A drone's water lance tilts on a pivot under the deck, pushed by a linear servo. One of these parts stands on each side of the pair and carries both pivot and servo. Datum: the pivot's axis; y is rearward, z up.

- Pivot: a flanged bush, 20 mm outside and 4 mm long.
- Servo anchor: a 6 mm shoulder screw at y = 171, z = -4.
- The servo pushes with 500 N, 750 N at its peak, shared by two parts. Its line of force runs from the anchor to a lever end 59 mm from the pivot, which swings from 5° forward of straight below it to 45° rearward.
- Deck: underside at z = 25.8, with M4 threads at y = -22 and 76, 15 mm to the left of this part's right-hand face.
- The deck is thin and must not carry the servo's thrust.
- Outdoors, in spray. 200 a year.

The servo's push on its anchor and the lever's reaction at the pivot are nearly equal and opposite. If one plate holds both points, the force closes inside it, and the deck is spared the thrust itself. The two lines lie up to 59 mm apart, though, and that couple, which holds the lance against its weight and recoil, does reach the deck: 44 N m at peak, or about 450 N up and down over the 98 mm between the screws, half of it on each part.

I cut that plate from 2.28 mm 5052-H32 and fold a flange along its top for the two deck screws. The flange turns the same way on both parts, so one shape serves left and right.

Behind the flange the web narrows to a tail about 21 mm high. At peak, 375 N acts up to 34.4 mm off its middle: 12.9 N m over 163 mm³, plus 8 MPa of direct load, makes about 87 MPa. The sheet yields near 190.

The 20 mm bush hole and the 6 mm anchor hole are reamed after folding, so pivot and servo pins line up across both parts.

The part in CadQuery (millimetres):

```python
"""Servo bracket. One on each side of the lance and its servo, with its right-hand face on x = 0 and the pivot's axis on y = z = 0. They take the servo's thrust between them, so that the deck doesn't."""

import math
import cadquery as cq

SHEET, THICK_SHEET = 1.52, 2.28
BOX = 41.275
CLEAR = {3: 3.4, 4: 4.5, 5: 5.5, 6: 6.6}
ARM_Z = 548
DECK = BOX / 2 + SHEET
BELLY = ARM_Z - DECK

SHOULDER = 6
PIVOT = (85, -288, 500)  # the pivot in the aircraft's coordinates; the part is drawn about it
BRACKET_SCREWS = [(15, y) for y in (-22, 76)]
MOUNT_TOP = BELLY - PIVOT[2]
JOURNAL = 18
PIVOT_BUSH = (JOURNAL, 20, 4)
SERVO_ANCHOR = (0, 171, -4)

t, front, back, (_, y, z) = THICK_SHEET, -30, 84, SERVO_ANCHOR
bend = MOUNT_TOP - 2 * t  # where the web ends and the bend begins
end = 2 * t + 17
c = math.sqrt(0.5)

web = (
    cq.Workplane("YZ")
    .polyline([(front, bend), (front, 6), (-12, -17), (14, -17), (36, -5), (y + 10, z - 9), (y + 10, z + 9), (back, 13),
               (back, bend)])
    .close()
    .extrude(t)
    .edges("|X")
    .filter(lambda e: e.Center().z < 10)
    .fillet(6)
)

# A bend of one thickness' radius and its leg
flange = (
    cq.Workplane("XZ", origin=(0, back, 0))
    .moveTo(0, bend)
    .threePointArc((2 * t * (1 - c), bend + 2 * t * c), (2 * t, MOUNT_TOP))
    .lineTo(end, MOUNT_TOP)
    .lineTo(end, MOUNT_TOP - t)
    .lineTo(2 * t, MOUNT_TOP - t)
    .threePointArc((t * (2 - c), bend + t * c), (t, bend))
    .close()
    .extrude(back - front)
    .edges("|Z and >X")
    .fillet(3)
)

bores = (
    cq.Workplane("YZ")
    .circle(PIVOT_BUSH[1] / 2)
    .moveTo(y, z)
    .circle(SHOULDER / 2)
    .extrude(t)
)
screws = (
    cq.Workplane("XY", origin=(0, 0, bend))
    .pushPoints(BRACKET_SCREWS)
    .circle(CLEAR[4] / 2)
    .extrude(3 * t)
)

result = web.union(flange).cut(bores).cut(screws)
```
